Design the cover that closes the top of a robot's torso under its moving head. Measure from the head's turning axis and from the tops of four supports.

- Supports with M4 threads: x = ±38.9, 3.4 mm ahead of the axis; and x = ±72, 8 mm ahead.
- The torso's rim is 4 mm above the supports: an oval 220 mm wide, from 63 mm ahead to 78 mm behind. Its front half is swept back at 2.6° to either side, by up to 3 mm.
- A neck shaft, 44 mm across, turns in the middle.
- When the head nods, its lowest point comes down to 18 mm. It must stay 12 mm clear of the cover.
- A board with four microphones lies below, its upper face 3 mm under the support tops. The microphones are 36 mm ahead, at x = ±17.5 and ±52.5, each with a foam ring, 9 mm across and 2 mm thick; the board's screws are in line at x = ±43. Each must hear the room, not the torso.
- White, seen from above; 200 a year.

Sound ducts, screw seats and skin all draw straight up or down, so a two-part mould without slides could form them. At 200 a year I spare the outlay for it, though over several years moulding may come cheaper. I sinter the cover in PA12, with a wall of 2.5 mm under the dish and about 3.5 mm in the sloping sides, then fill, sand and paint it.

The outside carries the torso's oval 11 mm upward and draws it in. Its front is swept back at the torso's 2.6°, and so is the room within: a plain oval would jut up to 2 mm past the torso's rim about 70 mm to either side of the middle. Under the head it is dished: flat out to a 36 mm radius, 5.5 mm above the supports, then rising to the rim. This keeps the 12 mm, where a level top would not. A 47 mm hole leaves 1.5 mm round the shaft.

Four bosses stand on the supports, with the screw heads sunk in counterbores. Each microphone has its own 3 mm duct in a 9 mm boss. The boss ends 1.4 mm above the board, so the 2 mm foam is squeezed and seals. Two small bosses take the board's screws. The rim ends in a blunt 0.8 mm land, since a feather edge would chip.

The model, in CadQuery:

```python
"""Collar. Heights count from the robot's floor: the support tops lie at z = 1156. The head's turning axis stands at x = 0, y = 50, and ahead is -y."""

import math
import cadquery as cq

PRINT_WALL = 2.5  # sintered covers
SEAM = 1
TORSO_TOP = 1160
TORSO_VEE = 2.6  # degrees by which the torso's front is swept back
COLLAR_TOP = 1171
COLLAR_ROWS = [(TORSO_TOP, 110, -13, 128, 52, 2.8, 2.3), (1166, 100, -11, 121, 52, 2.7, 2.3), (COLLAR_TOP, 84, -6, 110, 52, 2.5, 2.2)]
COLLAR_LAND = 0.8  # its rim ends blunt
DISH_Z, DISH_FLAT_R, DISH_R = 1161.5, 36, 90  # under the head: 12 mm stay clear at every pan and tilt
NECK_Y = 50
CLEAR = {3: 3.4, 4: 4.5, 5: 5.5, 6: 6.6, 8: 8.2}  # clearance holes
PILOT = {2.2: 1.7, 2.9: 2.3, 4.2: 3.3}  # for tapping screws
SPACER_H = 50
NECK_PLATE_Z, NECK_PLATE_T = 1102, 4
NECK_PLATE_TOP = NECK_PLATE_Z + NECK_PLATE_T
STOP_POST_R = 39
STOP_POST_TURN = 85
COLLAR_HOLE, COLLAR_SCREW_AT, COLLAR_SEAT = 47, (72, 42), NECK_PLATE_TOP + SPACER_H
MIC_Y = 14
MIC_XS = (-52.5, -17.5, 17.5, 52.5)
MIC_SCREW_X = 43
MIC_Z = 1153
MIC_PORT = 3
GASKET_D = 9
GASKET_ROOM = 1.4
SIDES = (1, -1)


def sin(degrees):
    return math.sin(math.radians(degrees))


def cos(degrees):
    return math.cos(math.radians(degrees))


def tan(degrees):
    return math.tan(math.radians(degrees))


def oval(half, front, back, mid, full_front, full_back, count=48):
    """Points round a full-bodied oval."""
    points = []
    for k in range(count):
        c, s = cos(360 * k / count), sin(360 * k / count)
        full, deep = (full_back, back - mid) if s > 0 else (full_front, mid - front)
        r = (abs(c) ** full + abs(s) ** full) ** (-1 / full)
        points.append(cq.Vector(half * r * c, mid + deep * r * s, 0))
    return points


def loop(points):
    return cq.Wire.assembleEdges([cq.Edge.makeSpline(points, periodic=True, parameters=list(range(len(points) + 1)))])


def even(rows, count, shift=0):
    """Rows at even steps, on curves that pass through the given ones and never overshoot them."""
    steps = [math.hypot(b[0] - a[0], b[1] - a[1]) for a, b in zip(rows, rows[1:])]
    rates = [[(v - u) / h for u, v in zip(a, b)] for a, b, h in zip(rows, rows[1:], steps)]
    slopes = [rates[0], *([2 * p * q / (p + q) if p * q > 0 else 0 for p, q in zip(a, b)] for a, b in zip(rates, rates[1:])), rates[-1]]
    out = []
    for i in range(count):
        s, k = min(max(i + shift, 0), count - 1) * sum(steps) / (count - 1), 0
        while k < len(steps) - 1 and s > steps[k]:
            s, k = s - steps[k], k + 1
        t, h = s / steps[k], steps[k]
        out.append([(1 + 2 * t) * (1 - t) ** 2 * a + t * (1 - t) ** 2 * h * p + t * t * (3 - 2 * t) * b + t * t * (t - 1) * h * q
                    for a, b, p, q in zip(rows[k], rows[k + 1], slopes[k], slopes[k + 1])])
    return out


def skin(rows, past=0, count=17, vee=0):
    """A loft through rows; past runs it on straight below its low end; vee sweeps its front back."""
    def rings(shift=0):
        return [[p + cq.Vector(0, abs(p.x) * tan(vee) * (rest[3] - p.y) / (rest[3] - rest[1]) if p.y < rest[3] else 0, z) for p in oval(*rest)]
                for z, *rest in even(rows, count, shift)]
    sections = rings()
    if past > 0:
        rises = [b - a for a, b in zip(sections[0], rings(0.05)[0])]
        low = [p - rise * (past / rise.z) for p, rise in zip(sections[0], rises)]
        sections = [low, *sections]
    return cq.Workplane(obj=cq.Solid.makeLoft([loop(ring) for ring in sections]))


def circle_of(r, turns, x=0, y=0):
    return [(x + r * cos(a), y + r * sin(a)) for a in turns]


STOP_POSTS = circle_of(STOP_POST_R, (STOP_POST_TURN - 90, -STOP_POST_TURN - 90))
COLLAR_SPACERS = [(s * COLLAR_SCREW_AT[0], COLLAR_SCREW_AT[1] - NECK_Y) for s in SIDES]


def collar_dish(wall=0):
    rim = (DISH_R, COLLAR_TOP + 1 - wall)
    return (
        cq.Workplane("XZ", origin=(0, NECK_Y, 0))
        .moveTo(0, DISH_Z - wall)
        .lineTo(DISH_FLAT_R, DISH_Z - wall)
        .tangentArcPoint(rim, relative=False)
        .lineTo(DISH_R, COLLAR_TOP + 5)
        .lineTo(0, COLLAR_TOP + 5)
        .close()
        .revolve(360, (0, 0, 0), (0, 1, 0))
    )


def block_below(z):
    return cq.Workplane("XY", origin=(0, NECK_Y, z)).rect(300, 200).extrude(-10)


def collar_room():
    rows = [(z - PRINT_WALL, half - 3, front + 3, back - 3, *rest) for z, half, front, back, *rest in COLLAR_ROWS]
    return (
        skin(rows, count=5, vee=TORSO_VEE)
        .union(block_below(TORSO_TOP + SEAM / 2))
        .cut(collar_dish(PRINT_WALL))
    )


def level(y, z):
    return cq.Workplane("XY", origin=(0, y, z))


collar = skin(COLLAR_ROWS, past=2, count=5, vee=TORSO_VEE).cut(block_below(TORSO_TOP + SEAM / 2 + COLLAR_LAND))
land = cq.Solid.extrudeLinear(collar.faces("<Z").val(), cq.Vector(0, 0, -COLLAR_LAND - PRINT_WALL))
collar = collar.union(cq.Workplane(obj=land)).cut(collar_room())

posts = STOP_POSTS + COLLAR_SPACERS
collar = (
    collar.union(level(NECK_Y, COLLAR_SEAT).pushPoints(posts).circle(6.5).extrude(COLLAR_TOP - COLLAR_SEAT - 1))
    .copyWorkplane(level(NECK_Y, COLLAR_TOP))
    .pushPoints(posts)
    .cboreHole(CLEAR[4], 2 * 4.3, COLLAR_TOP - COLLAR_SEAT - PRINT_WALL)
)

mic_screws = [(s * MIC_SCREW_X, 0) for s in SIDES]
collar = (
    collar.union(level(MIC_Y, MIC_Z).pushPoints(mic_screws).circle(3.5).extrude(COLLAR_TOP - MIC_Z - 1))
    .cut(level(MIC_Y, MIC_Z).pushPoints(mic_screws).circle(PILOT[2.2] / 2).extrude(6))
)

# a duct for each microphone
mics = [(x, 0) for x in MIC_XS]
collar = (
    collar.union(
        level(MIC_Y, MIC_Z + GASKET_ROOM).pushPoints(mics).circle(GASKET_D / 2).extrude(COLLAR_TOP - MIC_Z - GASKET_ROOM - 1)
    )
    .copyWorkplane(level(MIC_Y, COLLAR_TOP))
    .pushPoints(mics)
    .hole(MIC_PORT)
)

result = (
    collar.cut(collar_dish())
    .copyWorkplane(level(NECK_Y, COLLAR_TOP))
    .pushPoints([(0, 0)])
    .hole(COLLAR_HOLE)
)
```
